A round landing leg is bolted to a flat frame face at four places on a spraying drone. This piece goes between them, and one design must serve all four.

Take the leg's axis as datum. The leg is a thin-walled tube, 25 mm across. The flat face is 15.5 mm from the axis. Two M6 bolts pass squarely through leg and face, 21 mm above and below mid-height. Each runs in a 10 mm sleeve that must bear directly on the flat face.

Seen along the bolts, the face extends 12.5 mm to one side of the axis and 22.5 mm to the other. At the front it reaches 30 mm above mid-height and 60 below; at the rear it is the other way up.

Landing puts 570 N up the leg and 34 N m across the joint, in the plane of the bolts, with 27 N m about the bolts' direction. It gets wet and is hosed daily. Make 120,000 a year.

A round tube on a flat face touches along a line and would dent. The saddle gives it a bed instead. The shape is the same all along the leg, so it is a 6063-T6 extrusion, sawn, drilled and anodised.

The bed has the tube's own 12.5 mm radius and holds about 100° of it. With the flat back 15.5 mm from the axis, 3 mm of metal remains behind the tube. The piece is 22 mm wide, which stays on the face even on its short side.

Its length is 60 mm, the height that the front and rear faces share, so one symmetrical piece fits all four places either way up. The 34 N m becomes a couple of about 810 N at the two bolts, 42 mm apart, which is light for this bed. The 27 N m goes through the bolts and sleeves.

Two 10.1 mm holes let the sleeves through to the frame, so the bolts clamp against the sleeves and can't crush the tube.

CAD program (FreeCAD, mm):

```python
"""Skid saddle."""

import FreeCAD as App
import Part
from FreeCAD import Vector

BEAM_X = 137
BEAM_W = 30
BEAM_H = 60
FORK = 3
FORK_HALF = BEAM_W / 2 + FORK
LEG_BOLT_Z = 21
SKID_D = 25
SKID_X = 170.5
SLEEVE_D = {5: 8, 6: 10}
X = Vector(1, 0, 0)

back = BEAM_X + FORK_HALF - SKID_X
saddle = Part.makeBox(-8 - back, 22, BEAM_H, Vector(back, -11, -BEAM_H / 2))
saddle = saddle.makeFillet(0.5, [e for e in saddle.Edges if abs(e.Length - BEAM_H) < 1e-6])

skid = Part.makeCylinder(SKID_D / 2, BEAM_H + 2, Vector(0, 0, -BEAM_H / 2 - 1))

SADDLE_HOLES = [Part.makeCylinder((SLEEVE_D[6] + 0.1) / 2, 5, Vector(back, 0, t * LEG_BOLT_Z), X) for t in (-1, 1)]

saddle = saddle.cut(skid)
for hole in SADDLE_HOLES:
    saddle = saddle.cut(hole)

result = saddle
Part.show(result)
```
